The housing carries a robot's driven wheel on a 15 mm steel suspension arm. With the arm's inner face as zero, the arm has a 62 mm bore that a reducer's pilot fills up to 7.8 mm; four M8 screws on an 88 mm circle come from the wheel side through the housing and arm into the reducer. Two 6205 bearings sit on the axle at 8 to 23 and 37 to 52 mm, a 32 x 47 x 7 lip seal must run outside them, and the axle's flange begins at 64 mm. The hollow wheel, 136 mm inside, surrounds all this from 19.5 mm outward. The wheel carries 2.0 kN in a plane at 44.5 mm, and can skid sideways with 1.2 kN at its 90 mm radius. Floors are dusty; 200 a year.

The skid adds 1.2 kN x 90 mm = 108 N m to the wheel's own load, so both bearings need one straight, stiff bore.

The housing is a 68 mm barrel with a 108 mm flange 8 mm thick. Its spigot, 61.96 mm and 7 mm long, enters the arm's bore from 8 to 15 mm and meets the reducer's pilot with 0.2 mm to spare. Arm, wheel and reducer so share one centre.

The 51.99 mm bore holds both bearings and ends at a 3 mm lip, which stops the outer one. Beyond the lip is the 47 mm seal seat. The barrel ends at 62 mm, 2 mm short of the axle's flange. At the flange its 8 mm wall sees about 8 MPa, so stiffness governs.

It is turned from C45, spigot and bearing seats in one chucking to keep them concentric. The flange's four 9 mm holes are drilled, and the piece is oiled.

The part in CadQuery (millimetres):

```python
"""Hub housing."""

import cadquery as cq

HUB_SEAT = 62
HUB_PCD = 88
HUB_HOUSING = [(51.99, 8, 0.5), (HUB_SEAT - 0.04, 8, 0.5), (HUB_SEAT - 0.04, 15), (108, 15), (108, 23, 0.5), (68, 23), (68, 62, 1), (47, 62, 0.8), (47, 55), (44, 55), (44, 52), (51.99, 52)]


def broken(section):
    """A half section as (radius, height) corners, with its chamfers cut."""
    corners, out = [cq.Vector(p[0] / 2, p[1]) for p in section], []
    for k, p in enumerate(section):
        near = (corners[k - 1], corners[(k + 1) % len(corners)])
        out += [corners[k] + (q - corners[k]).normalized() * p[2] for q in near] if len(p) > 2 else [corners[k]]
    return [(p.x, p.y) for p in out]


def make_hub_housing():
    # seats for two 6205 bearings and a 32 x 47 lip seal
    body = cq.Workplane("XZ").polyline(broken(HUB_HOUSING)).close().revolve(360, (0, 0), (0, 1))
    holes = cq.Workplane("XY").polarArray(HUB_PCD / 2, 45, 360, 4).circle(9 / 2).extrude(200, both=True)
    return body.cut(holes)


result = make_hub_housing()
```
